Two stages of a miniature gearbox each need a driven wheel of 21 teeth, 40,000 a year in all. One meshes with a 10-tooth pinion at 4.71 mm centre distance, the other with a 9-tooth pinion at 4.56 mm; both pinions have module 0.3, 20° pressure angle and profile shift +0.4. Each wheel is pressed on a steel arbor with a 2.03 mm seat, against a shoulder, and must hold 23 mN m at stall. Measured from the gearbox's end plate, the first has the space from 0 to 2.0 mm and the second from 1.7 to 3.9 mm. The first also passes a 1.9 mm shaft whose axis is 4.56 mm away. They run in grease at up to 5,700 rpm.

The two centre distances allow one wheel for both places. 4.71 / 0.3 is 15.7, and 4.56 / 0.3 is 15.2. Each is 0.2 more than half the sum of its teeth. With +0.4 on the pinions, the wheel needs a shift of -0.2 in both stages.

That makes it 6.78 mm across the tips, which passes the neighbouring shaft by 4.56 - 3.39 - 0.95 = 0.22 mm. A width of 1.5 mm fits both spaces with room at each side.

It is turned and reamed in C360 brass, then hobbed on its bore so that the teeth run true to it. The 2.0 mm bore grips the 2.03 mm seat. A 0.15 mm chamfer on one face starts it on the arbor.

The part in CadQuery (millimetres):

```python
"""Gear wheel."""

from math import acos, cos, pi, radians, sin, tan
import cadquery as cq

MODULE, PRESSURE_ANGLE, BACKLASH = 0.3, 20, 0.025
WHEEL_SHIFT = -0.2
TIP_CUT = 0.1  # of a module, off the pinions' tips, to leave them a land
WHEEL_TEETH = 21
WHEEL_BORE = 2
WHEEL_W = 1.5
GEAR_LEAD = 0.15


def tip_d(teeth, shift):
    return MODULE * (teeth + 2 + 2 * (shift - TIP_CUT if shift > 0 else shift))


def gear_outline(teeth, shift):
    """An involute spur gear with a tooth on +X."""
    pitch, alpha = MODULE * teeth / 2, radians(PRESSURE_ANGLE)
    base, tip, root = pitch * cos(alpha), tip_d(teeth, shift) / 2, pitch - MODULE * (1.25 - shift)
    start = max(base, root + 0.02)

    def involute(angle):
        return tan(angle) - angle

    def flank(r):
        thickness = MODULE * (pi / 2 + 2 * shift * tan(alpha)) - BACKLASH
        return thickness / (2 * pitch) + involute(alpha) - involute(acos(min(base / r, 1)))

    def at(r, angle):
        return (r * cos(angle), r * sin(angle))

    step, middle = 2 * pi / teeth, (start + tip) / 2
    outline = cq.Workplane("XY").moveTo(*at(root, -flank(start)))
    for k in range(teeth):
        a = k * step
        outline = (
            outline.lineTo(*at(start, a - flank(start)))
            .threePointArc(at(middle, a - flank(middle)), at(tip, a - flank(tip)))
            .threePointArc(at(tip, a), at(tip, a + flank(tip)))
            .threePointArc(at(middle, a + flank(middle)), at(start, a + flank(start)))
            .lineTo(*at(root, a + flank(start)))
            .threePointArc(at(root, a + step / 2), at(root, a + step - flank(start)))
        )
    return outline.close()


teeth = WHEEL_TEETH
shift = WHEEL_SHIFT
width = WHEEL_W
bore = WHEEL_BORE

result = (
    gear_outline(teeth, shift)
    .extrude(width)
    .faces(">Z")
    .workplane(origin=(0, 0, width))
    .cskHole(bore, bore + 2 * GEAR_LEAD, 90)
)
```
